The operator's control pendant hangs under a fixed steel boom and turns by hand through 60 degrees. We need the piece that fills the gap between the two, keeps the pendant from tilting and lets it turn smoothly.

Take the vertical swivel axis and the pendant's flat top as datum, z = 0.

- The boom's flat, painted underside is at z = 31.
- A steel spigot, 59.9 mm in diameter, runs up the axis. Its 80 mm head rests inside the boom at z = 35 and carries the weight.
- An 8 mm stop pin stands in the pendant's top, 47 mm off the axis. It reaches z = 34 and runs in a curved slot in the boom.
- The nearest edge of the pendant's top is 55 mm from the axis.

The pendant weighs about 20 kg, with its centre of gravity about 110 mm off the axis. Expect coolant mist, and nobody will grease it. 120 a year.

The pendant hangs off centre, so it wants to tip about the spigot's head. A ring round the spigot stops that by pressing up against the boom on the light side. Its outside diameter is 110 mm, as far as the pendant's top supports it all round. The rim then takes about 20 x 9.81 x (110 - 40) / (55 + 40) = 145 N.

A ring of the full 31 mm has no clearance to turn in. Warming by 20 degrees alone makes it about 0.06 mm too high, and the spigot's head then clamps it against the boom. This one is therefore 30.3 mm high, 0.7 mm less than the gap. Of that 0.7 mm, the boom's 4 mm wall can take 0.4 mm, as tube may be 10% too thick, paint 0.1 mm, warming 0.06 mm and the turning tolerance 0.1 mm, 0.66 mm in all. The pendant then leans by 0.7 / (55 + 40), or 0.4 degrees, and under a wall 10% too thin by 1.1 / (55 + 40), or 0.7 degrees. The 60 mm bore leaves 0.1 mm on the spigot.

The stop pin has to pass through, so there is an 8.2 mm hole at 47 mm radius, with 3.9 mm of material outside it. The pin makes the ring turn with the pendant, so the ring slides only on the boom's underside. The hole also steadies the pin to within 0.7 mm of the slot where it strikes.

Acetal slides on painted steel without grease and takes up little water. At 120 a year a mould wouldn't pay. The ring is turned from hollow bar, parted off, and drilled in a jig.

CAD program (CadQuery, mm):

```python
"""Swivel collar."""

import cadquery as cq

TOP_Z = 1800
SWIVEL_PIN_R = 47
PENDANT_Z = (1110, 1775)
BOOM_Z = (TOP_Z + 6, TOP_Z + 126)
PLAY = 0.7  # under the boom, for a thick wall, paint, warming and the turning tolerance

collar = (
    cq.Workplane("XY")
    .circle(110 / 2)
    .circle(60 / 2)
    .extrude(BOOM_Z[0] - PENDANT_Z[1] - PLAY)
    .faces(">Z")
    .workplane(origin=(0, 0, 0))
    .pushPoints([(SWIVEL_PIN_R, 0)])
    .hole(8.2)
)

result = collar
```
